- Carries a microscope slide (76 x 26 x 1 mm) 52 mm sideways over a flat stage plate.
- Datums: the slide's back edge, the plate's top, and the middle of the driving nut.
- The slide's back edge rests against this part.
- A fixed guide stands 12 mm behind that edge, 9 mm high. The nut, 18 mm long, runs in it and takes three M2 screws, 7 mm apart and 4.8 mm up. The lead screw behind needs oil from the front.
- Two fingers, 1.1 mm thick at the foot, are clamped by M2.5 screws 25 mm left and 46 mm right of the nut's middle, 5.5 mm behind the slide's edge. They must stay square.
- A scale strip 1 mm thick, on two 1 mm pins, is read against the guide's top. The pins stand 12.3 mm left and 50.3 mm right of the nut's middle, 10.75 mm behind the slide's edge.
- An objective's axis comes within 3.5 mm of the slide's edge. Its nose is 5.2 mm wide at 1.5 mm above the plate and 13.8 mm wide 2 mm higher.
- Loads stay under 2 N. The stage is wiped with 70% ethanol. Yearly need: 300.

The part is a ledge for the slide and fingers with an upright wall for the nut and scale. One angle section, 92 mm long, does both. It is milled from brass and left bare. Lacquer would keep it bright, but ethanol lifts lacquer, and it cannot be kept off a part that slides 0.04 mm above the wiped plate. Bare brass stands the ethanol and only dulls.

- The ledge is 2.6 mm high, which gives the finger screws about 2.5 mm of thread.
- Its front 3.3 mm is only 1.2 mm high. At 2.6 mm above the plate the objective's nose is about 10 mm wide and reaches 5 - 3.5 = 1.5 mm past the slide's edge. A full-height ledge would be struck.
- The wall is 2.5 mm thick and 9 mm high, level with the guide. Its front face squares the fingers.
- The nut screws sit in counterbores 1.3 mm deep, so their heads are flush. Proud heads would foul the left finger's foot.
- Three holes through the wall, of 1.2, 1.2 and 3 mm, let oil reach the lead screw.
- The underside has 0.04 mm of running clearance above the plate.

The model, in FreeCAD:

```python
"""Cross slide, of brass left bare, since ethanol lifts lacquer. z = 0 is the plate's top; the slide's back edge lies at y = 21, the middle of the nut at x = -16."""

import FreeCAD as App
import Part
from FreeCAD import Vector

PLAY = 0.04
CLEAR = {1.6: 1.8, 2: 2.3, 2.5: 2.8, 3: 3.4, 4: 4.5, 5: 5.5}
HEAD = {1.6: (3, 1), 2: (3.8, 1.3), 2.5: (4.5, 1.6), 3: (5.5, 2), 4: (7, 2.6), 5: (8.5, 3.3)}  # DIN 84
SPOT = {1.6: 3.3, 2: 4.1, 2.5: 5, 3: 6, 4: 7.5, 5: 9.5}  # counterbores
SCALE_T = 1
CROSS_X, CROSS_Y, WALL_Y, WALL_T, WALL_H, LEDGE_T = (-56, 36), 21, 33, 2.5, 9, 2.6
STRIP_PINS = (-28.3, 34.3)
STRIP_PIN_D = 1
STRIP_PIN_L = 4
SILL_Y, SILL_T = 24.3, 1.2  # the front of the ledge passes under the nose of an objective
NUT_X = -16
NUT_SCREWS = (-7, 0, 7)
NUT_SCREW_Z = 4.8
WALL_HOLES = ((1.2, -30), (1.2, -2), (3, 5))  # oil holes: diameter and place
SLIDE_X = -5.5
FINGER_SCREW = (35.5, 26.5)
X, Y, Z = Vector(1, 0, 0), Vector(0, 1, 0), Vector(0, 0, 1)


def hole(d, at, along, depth):
    return Part.makeCylinder(d / 2, depth, Vector(*at), along)


def sunk(d, at, along, through, depth):
    """Clearance hole and counterbore for a cheese head screw."""
    return hole(CLEAR[d], at, along, through).fuse(hole(SPOT[d], at, along, depth))


FINGER_SCREWS = [(SLIDE_X + side * FINGER_SCREW[0], FINGER_SCREW[1]) for side in (-1, 1)]

face = WALL_Y - WALL_T
section = [(CROSS_Y, PLAY), (WALL_Y, PLAY), (WALL_Y, WALL_H), (face, WALL_H), (face, LEDGE_T),
           (SILL_Y, LEDGE_T), (SILL_Y, SILL_T), (CROSS_Y, SILL_T)]
points = [Vector(CROSS_X[0], y, z) for y, z in section]
slide = Part.Face(Part.makePolygon(points + points[:1])).extrude(X * (CROSS_X[1] - CROSS_X[0]))

holes = []
for x in NUT_SCREWS:
    holes.append(sunk(2, (NUT_X + x, face, NUT_SCREW_Z), Y, WALL_T, HEAD[2][1]))
for d, x in WALL_HOLES:
    holes.append(hole(d, (x, face, NUT_SCREW_Z), Y, WALL_T))
for x in STRIP_PINS:
    holes.append(hole(STRIP_PIN_D + 0.05, (x, WALL_Y - WALL_T / 2, WALL_H), -Z, STRIP_PIN_L - SCALE_T + 0.3))
for at in FINGER_SCREWS:
    holes.append(hole(2.5, (*at, 0), Z, LEDGE_T))

result = slide.cut(holes).removeSplitter()
Part.show(result)
```
